- Carries a round cable connector under the clipping tool of a robot arm, and hides the leads behind it.
- Datum: the tool's axis, x forward from the last joint, z upward.
- It sits on a 64 mm cylinder that runs from x = 11 to 65. In the cylinder's underside are two M3 threads at x = 45 and 54, and a grommet at x = 24 where the motor's lead comes out.
- A camera mount comes down both flanks to z = -8.
- Connector: M16 body for a 3 mm panel, with a 20.5 mm round nut behind. Its cable hangs in a loop from the wrist, so it should point down and back.
- Load: tugs on the cable.
- Damp garden air. Two per year.

A saddle, a hollow belly and a slanted neck in one piece would be awkward to machine, so the pod is printed in PETG, upside down on supports.

The saddle is 3 mm thick and wraps the cylinder's lower side up to z = -15, which stays 7 mm below the camera mount. The neck leans 30 degrees back from plumb, toward the hanging cable, and so the plug is not bent at its root. It ends in a 3 mm panel with a 16.4 mm hole. Behind that a 22 mm bore takes the nut, which goes in from the open top before the pod is fitted.

A pocket from x = 14 to 40 lies over the grommet and leads the motor's wires into that bore. Both M3 screws sit in front of it. Their heads bear on solid plastic 10 mm below the cylinder, and a driver reaches them from below through 6.5 mm holes.

CAD program (build123d, mm):

```python
"""Connector pod. A saddle round the adapter's underside, and on it a round belly that runs out into the socket's neck."""

import math
from build123d import *

ADAPTER_D = 64
ADAPTER_END = 65
POD_ROWS = [(-24, 10, 63, 24, 10), (-34, 9, 63, 24.5, 10), (-43, 8, 62, 23, 11), (-49, 8, 56, 19, 12), (-53, 11, 42, 13, 11)]  # z; back, front; half width; corners
POD_SADDLE, POD_WALL, POD_SEAT_Z, POD_SCREW_X, SOCKET_AT, SOCKET_TILT = [(10, -40), (10, -24), (21, -15), (64, -15), (64, -40)], 3, -42, (45, 54), (13, 0, -62), 30
X = Vector(1, 0, 0)
Z = Vector(0, 0, 1)
CUT = Mode.SUBTRACT
KEEP = Mode.INTERSECT
HERE = Location()
CLEAR = {2: 2.4, 2.5: 2.9, 3: 3.4, 4: 4.5, 5: 5.5, 6: 6.6}


def both(half, middle=0):
    return middle - half, middle + half


def spot(place, *point):
    """A point of a placed piece."""
    return (place * Pos(*point)).position


def heading(place, way):
    return spot(place, *way) - place.position


def facing(point, way, across=None):
    """The place at a point whose z runs along way."""
    return Plane(Vector(point), x_dir=across, z_dir=Vector(way)).location


def chamfered(points):
    """An outline; a third number chamfers that corner."""
    out = []
    for before, here, after in zip(points[-1:] + points[:-1], points, points[1:] + points[:1]):
        if len(here) == 2:
            out.append(tuple(here))
            continue
        for other in (before, after):
            share = here[2] / math.dist(here[:2], other[:2])
            out.append(tuple(a + (b - a) * share for a, b in zip(here[:2], other[:2])))
    return out


def polygon(plane, points, r=0):
    with BuildSketch(plane) as outline:
        Polygon(*chamfered(points), align=None)
        if r:
            fillet(outline.vertices(), r)
    return outline.sketch


def prism(plane, points, depth, r=0, mode=Mode.ADD):
    extrude(polygon(plane, points, r), depth, dir=plane.z_dir, mode=mode)


def block(x, y, z, r=0, about="z", mode=Mode.ADD, at=HERE):
    """A block between limits, its edges along one axis rounded."""
    (u, v, w), plane = {"z": ((x, y, z), Plane.XY), "x": ((y, z, x), Plane.YZ), "y": ((z, x, y), Plane.ZX)}[about]
    corners = [(u[0], v[0]), (u[1], v[0]), (u[1], v[1]), (u[0], v[1])]
    prism(Plane(at * plane.offset(min(w)).location), corners, abs(w[1] - w[0]), r, mode)


def rods(d, starts, way, length, mode=Mode.ADD):
    with Locations(*[facing(p, way) for p in starts]):
        Cylinder(d / 2, length, align=(Align.CENTER, Align.CENTER, Align.MIN), mode=mode)


def turn(profile, at=HERE, mode=Mode.ADD):
    """Revolves a profile of (radius, height)."""
    revolve(polygon(Plane(at * Plane.XZ.location), profile), Axis(at.position, heading(at, Z)), mode=mode)


def holes(d, starts, way, depth, sink=0, point=False, ream=False):
    """Plain holes; sink is the countersink's diameter."""
    return [dict(at=Vector(p), way=Vector(way), d=d, depth=depth, sink=sink, point=point, ream=ream, tap=0) for p in starts]


def drill(table):
    """Cuts a table of holes."""
    tools = []
    for h in table:
        r, depth = h["d"] / 2, h["depth"]
        mouth = (h["tap"] or h["d"]) / 2
        profile = [(0, 0), (h["sink"] / 2, 0), (mouth, h["sink"] / 2 - mouth)] if h["sink"] else [(0, 0), (mouth, 0)]
        if h["tap"] and h["point"]:
            profile += [(mouth, h["tap_depth"]), (r, h["tap_depth"]), (r, depth)]
        else:
            profile += [(mouth, depth)]
        profile += [(0, depth + h["point"] * r / math.tan(math.radians(59)))]
        section = Face(Wire.make_polygon([(a, 0, b) for a, b in profile]))
        tools.append(Solid.revolve(section, 360, Axis.Z).moved(facing(h["at"], h["way"])))
    add(tools, mode=CUT)


SOCKET_PLACE = Pos(*SOCKET_AT) * Rot(0, 180 + SOCKET_TILT, 0)

with BuildPart() as belly:
    for z, back, front, half, r in POD_ROWS:
        with BuildSketch(Plane.XY.offset(z)), Locations(((back + front) / 2, 0)):
            RectangleRounded(front - back, 2 * half, r)
    loft()
with BuildPart() as pod:
    rods(ADAPTER_D + 2 * POD_WALL, [(0, 0, 0)], X, ADAPTER_END)
    prism(Plane.XZ.offset(-ADAPTER_D), POD_SADDLE, 2 * ADAPTER_D, 3, KEEP)
    fillet(pod.faces().filter_by(GeomType.CYLINDER).sort_by(SortBy.AREA)[-1].edges(), POD_WALL / 2)
    add(belly.part)
    turn([(0, 0), (13, 0, 1), (16, -26), (0, -26)], SOCKET_PLACE)
    rods(ADAPTER_D + 0.05, [(0, 0, 0)], X, 70, CUT)
    block((POD_ROWS[0][1] + 4, POD_SCREW_X[0] - 5), both(12), (POD_SEAT_Z, -20), 6, mode=CUT)
    turn([(0, 1), (8.2, 1), (8.2, -3), (11, -3), (11, -45), (0, -45)], SOCKET_PLACE, CUT)
    seats = [(x, 0, POD_SEAT_Z) for x in POD_SCREW_X]
    drill(holes(CLEAR[3], seats, Z, 15) + holes(6.5, seats, -Z, 15))

result = pod.part
```
